Pallet corners and boots can reach the lower part of the stacker's two lift rams. Please cover each from about 150 to 700 mm above the floor, on its outer side and on the side toward the forks. The other side is already shielded and must stay open for the oil pipe.

The ram's barrel is 45 mm across, with its axis 25 mm outside the upright's flat face. Its welded seat reaches 47 mm out from that face and 23 mm to each side of the axis, and lies 256 to 281 mm above the floor. The barrel stands on the seat; the 10 mm oil pipe runs down below it on the same axis. The face runs 50 mm toward the forks from the axis, with M5 threads 40 mm along, at 195 and 690 mm height.

Left and right rams are mirror images. 200 a year; people brush past it.

An offset profile does both jobs: a foot on the upright, a wall on the fork side, and a front that wraps past the ram's axis. Three legs need two bends in 3 mm S235. The open side leaves the pipe free.

The inside clears the seat by 1 mm at the side and 1.7 mm in front. Above the seat, a hard knock closes the 1.2 mm gap to the barrel, which then backs the sheet. The lowest 121 mm, below the seat, have no such backing: there the sheet stands by itself, with the oil pipe 18.7 mm behind its front.

It is 615 mm long, from 135 to 750 mm above the floor. The two screw holes sit equally far from its ends, so the same piece turned over fits the other ram, and one program covers all 200. Its cut edges are broken by 0.3 mm because hands and clothes pass them, and it is powder coated.

The part in build123d (millimetres):

```python
"""Ram guard."""

from math import acos, sin, tan
from build123d import *

SIDES = (1, -1)
PLUS_Y = (0, 1, 0)
CUT = Mode.SUBTRACT
CLEAR = {3: 3.4, 4: 4.5, 5: 5.5, 6: 6.6, 8: 9, 10: 11, 12: 13.5, 16: 17.5}
EDGE_BREAK = 0.3  # chamfer on the open cut edges of pieces that are too large to tumble
PROFILE_W = 100
OUTER_Y = 352
RAM_Y = 377
RAM_D = 45
STRAP_T = 3
STRAP_PITCH = 80
RAM_GUARD_Z = (135, 750)
RAM_GUARD_SCREWS = (RAM_GUARD_Z[0] + 60, RAM_GUARD_Z[1] - 60)


def shape(*corners):
    """The face inside corners (x, y) or (x, y, radius)."""
    points, edges, ends = [Vector(c[0], c[1]) for c in corners], [], []
    for k, corner in enumerate(corners):
        p = points[k]
        back, on = (points[k - 1] - p).normalized(), (points[(k + 1) % len(points)] - p).normalized()
        radius, half = corner[2] if len(corner) > 2 else 0, acos(max(-1, min(1, back.dot(on)))) / 2
        ends.append((p + back * (radius / tan(half)), p + on * (radius / tan(half))))
        if radius:
            edges.append(Edge.make_three_point_arc(ends[k][0], p + (back + on).normalized() * (radius / sin(half) - radius), ends[k][1]))
    edges += [Edge.make_line(ends[k - 1][1], ends[k][0]) for k in range(len(ends)) if (ends[k - 1][1] - ends[k][0]).length > 1e-6]
    face = Face(Wire.combine(edges)[0])
    return face if face.normal_at().Z > 0 else -face


def outline(*corners, mode=Mode.ADD):
    add(shape(*corners), mode=mode)


def strip(t, r, *corners):
    """The section of a bent strip: its material lies left of the corners, r is the inside radius unless a corner has its own."""
    points, near, far = [Vector(c[0], c[1]) for c in corners], [], []
    ways = [(b - a).normalized() for a, b in zip(points, points[1:])]
    for k, p in enumerate(points):
        into, out = ways[max(k - 1, 0)], ways[min(k, len(ways) - 1)]
        q = p + Vector(0, 0, 1).cross(into + out) * (t / (1 + into.dot(out)))
        inner, turn = corners[k][2] if len(corners[k]) > 2 else r, into.cross(out).Z
        radii = (0, 0) if abs(turn) < 1e-9 else (inner + t, inner) if turn > 0 else (inner, inner + t)
        near.append((p.X, p.Y, radii[0]))
        far.append((q.X, q.Y, radii[1]))
    outline(*near, *far[::-1])


def rod(d, at, way, length, mode=Mode.ADD):
    add(Solid.make_cylinder(d / 2, length, Plane(at, z_dir=way)), mode=mode)


def bore(d, at, way, length):
    rod(d, at, way, length, CUT)


RAM_OUT = RAM_Y - OUTER_Y + RAM_D / 2 + 0.2
RAM_SIDE = RAM_D / 2 + 0.5


def ram_guard_blank():
    """Covers the lower part of a ram; turned over for the other side.

    x runs from the ram's axis toward the forks, y outward from the upright's face; z = 0 is at mid-length, 442.5 mm above the floor.
    """
    with BuildPart() as part:
        with BuildSketch():
            strip(STRAP_T, 3, (-20, RAM_OUT + 1), (RAM_SIDE + 1, RAM_OUT + 1), (RAM_SIDE + 1, 0), (PROFILE_W / 2, 0))
        extrude(amount=(RAM_GUARD_Z[1] - RAM_GUARD_Z[0]) / 2, both=True)
        for z in RAM_GUARD_SCREWS:
            bore(CLEAR[5], (STRAP_PITCH / 2, 0, z - sum(RAM_GUARD_Z) / 2), PLUS_Y, STRAP_T)
    return part.part


blank = ram_guard_blank()
where = None

with BuildPart() as part:
    add(blank)
    beside, done, rims = {}, [], []
    for face in part.faces():
        for edge in face.edges():
            beside.setdefault(edge, []).append(face)
    for _ in SIDES:
        skin = [max((f for f in part.faces() if f not in done), key=lambda f: f.area)]
        for face in skin:  # a side runs on round each bend
            for edge, other in ((e, f) for e in face.edges() if not e.is_closed for f in beside[e] if f not in skin):
                if face.normal_at(edge @ 0.5).dot(other.normal_at(edge @ 0.5)) > 0.99:
                    skin.append(other)
                else:
                    rims.append(edge)
        done += skin
    chamfer(list(filter(where, rims)), EDGE_BREAK)

result = part.part
```
